Six pillars hold the two decks of a small aircraft apart. The decks' facing sides are 29 mm apart, and each pillar is fixed by an M3 screw from below and another from above, through 3.2 mm holes. The screws enter between 5.1 and 6 mm.

Keep within 6 mm across, as some pillars stand close to an arm or a deck's edge. A soft antenna holder is pushed over the rear pair from one end, so the outside must be smooth and round along its whole length; the holder's bores will follow your diameter.

Allow for a crash that puts 150 N along a single pillar. The craft is weighed to the gram. Yearly need: 9,000.

This is a bar job: a round pillar, turned from 6061-T6, tumbled and anodised. The length is the deck spacing, 29 mm.

A diameter of 5 mm leaves a 1 mm wall outside the M3 thread. The metal there is 12.6 mm², so 150 N gives 12 MPa, which is little for this alloy. A thicker pillar would only add weight.

Each end is threaded 8 mm deep, so the longest screw, at 6 mm, seats its head before it runs out of thread. The 2.5 mm tapping hole goes right through, which lightens the pillar and lets both threads start from the same bore.

The ends have 0.3 mm chamfers, which lead the soft holder on without cutting it. Both ends are alike, so the pillar can't be fitted upside down.

The model, in CadQuery:

```python
"""Long standoff."""

import cadquery as cq

BOTTOM_T = 2.5
ARM_T = 5
CLAMP_T = 2
BOTTOM_Z = 3.5
ARM_Z = BOTTOM_Z + BOTTOM_T
CLAMP_Z = ARM_Z + ARM_T
DECK_Z = CLAMP_Z + CLAMP_T
BAY_H = 22
TOP_Z = DECK_Z + BAY_H
POST_D, POST_TAP = 5, 8
LEAD_IN = 0.3

length = TOP_Z - ARM_Z

post = (
    cq.Workplane("XY")
    .circle(POST_D / 2)
    .extrude(length)
    .edges("%CIRCLE")
    .chamfer(LEAD_IN)
    .faces(">Z")
    .workplane()
    .cboreHole(2.5, 3, POST_TAP)  # M3
    .faces("<Z")
    .workplane()
    .circle(3 / 2)
    .cutBlind(-POST_TAP)
)

result = post
```
